- One part that presses a switch and shows seven lights through the control panel of a diving pool robot.
- Datum: underside of the panel's 2 mm top, z = 0; x along the panel's centre line.
- Button window: 20.6 × 10.6 mm, round ends, at x −7. The switch under it has its top at z −2.3.
- Light holes: 3 mm, at x −41, −35, −29, −23, 10, 16 and 22. Clear resin over the lights ends at z −4.
- A tray's rim, 1.4 mm thick, presses from below up to z −0.9. It follows the room's edge from x −67.7 to 29.7. Four notches in it, 6 mm wide and 2 mm deep, at x −45 and 15 on both long sides, let the water in under this part. The tray hangs on a plate 1.5 mm thick, with one screw at each end, at x ±75.
- Room: x −68 to 34, y ±13, with a rounded end of radius 12.5 at −x.
- Water stands on both sides at up to 0.4 bar, so depth alone doesn't press the button.
- Sun, chlorine, wet fingers; 20,000 a year.

Because water reaches both sides, this part needs no seal and can be soft. Translucent silicone bends under a finger, passes light and stands chlorine and sun. It is pressed in a shut mould as one sheet 0.9 mm thick, with all its features standing on it.

The tray's rim leaves 0.9 mm for the sheet, and the sheet is just that thick. One of 1.2 mm would have to be squeezed by a quarter, and it wouldn't be: that takes about 140 N (280 mm² of rim at 0.5 N/mm²), and the tray's plate bows 0.3 mm under a few newtons, which takes the switch further from the button. The rim only traps the sheet, and the button and pips in their holes keep it in place without screws. The button is 20 × 10 mm, 0.3 mm clear of its window all round, and stands 1 mm above the panel so that it can be felt. Under it a 4 mm plunger ends at z −2.0, 0.3 mm above the switch, so the sheet at rest doesn't hold the switch down.

Each light has a 3 mm pip. It fills the panel's hole flush with the top and reaches down to z −3, 1 mm above the resin, so little light strays to the next one.

The part in CadQuery (millimetres):

```python
"""Keypad. Translucent silicone: the button over its switch, and a pip over each light.
Built in its place on the robot: the brief's z = 0 is z = 231 here, and the panel's centre line is y = -66."""

import math
import cadquery as cq

PANEL_Y = -66
PANEL_L = 140
PANEL_W = 30
PANEL_TOP = 233
TRAY_END = 30
BUTTON_X, BUTTON_L, BUTTON_W = -7, 20, 10
LIGHTS_X = (-41, -35, -29, -23, 10, 16, 22)  # Wi-Fi, three for the battery, three for the mode
PANEL_BOARD_Z = 222
RESIN_TOP = 227
SWITCH = (6.2, 5.1)
KEYPAD_T = 0.9  # fills the room over the tray's rim without squeeze, which would bow the tray


def taper(height, draft):
    return abs(height) * math.tan(math.radians(draft))


def panel_room(inset=0.0):
    """The board's compartment of the control panel, from its round end to the charging socket's bay."""
    start = -PANEL_L / 2 + 2
    return (
        cq.Sketch()
        .push([((start + TRAY_END) / 2, PANEL_Y)])
        .rect(TRAY_END - start - 2 * inset, PANEL_W - 4 - 2 * inset)
        .reset()
        .vertices("<X")
        .fillet(PANEL_W / 2 - 2.5 - inset)
        .reset()
        .vertices(">X")
        .fillet(4 - inset)
        .reset()
    )


def button():
    return cq.Sketch().rect(BUTTON_L, BUTTON_W).vertices().fillet(BUTTON_W / 2 - 0.2).reset()


under = PANEL_TOP - 2
keypad = cq.Workplane("XY", origin=(0, 0, under)).placeSketch(panel_room(0.2)).extrude(-KEYPAD_T)

cap = (
    cq.Workplane("XY", origin=(BUTTON_X, PANEL_Y, under))
    .placeSketch(button())
    .extrude(PANEL_TOP + 1 - under, taper=3)
)
plunger_l = under - (PANEL_BOARD_Z + 1.6 + SWITCH[1] + 0.3)
plunger = cq.Solid.makeCone(
    2, 2 - taper(plunger_l, 3), plunger_l, cq.Vector(BUTTON_X, PANEL_Y, under), cq.Vector(0, 0, -1)
)
keypad = keypad.union(cap).union(cq.Workplane(obj=plunger))

pips = (
    cq.Workplane("XY", origin=(0, PANEL_Y, RESIN_TOP + 1))
    .pushPoints([(x, 0) for x in LIGHTS_X])
    .circle(1.5)
    .extrude(PANEL_TOP - RESIN_TOP - 1)
)
keypad = keypad.union(pips)

result = keypad
```
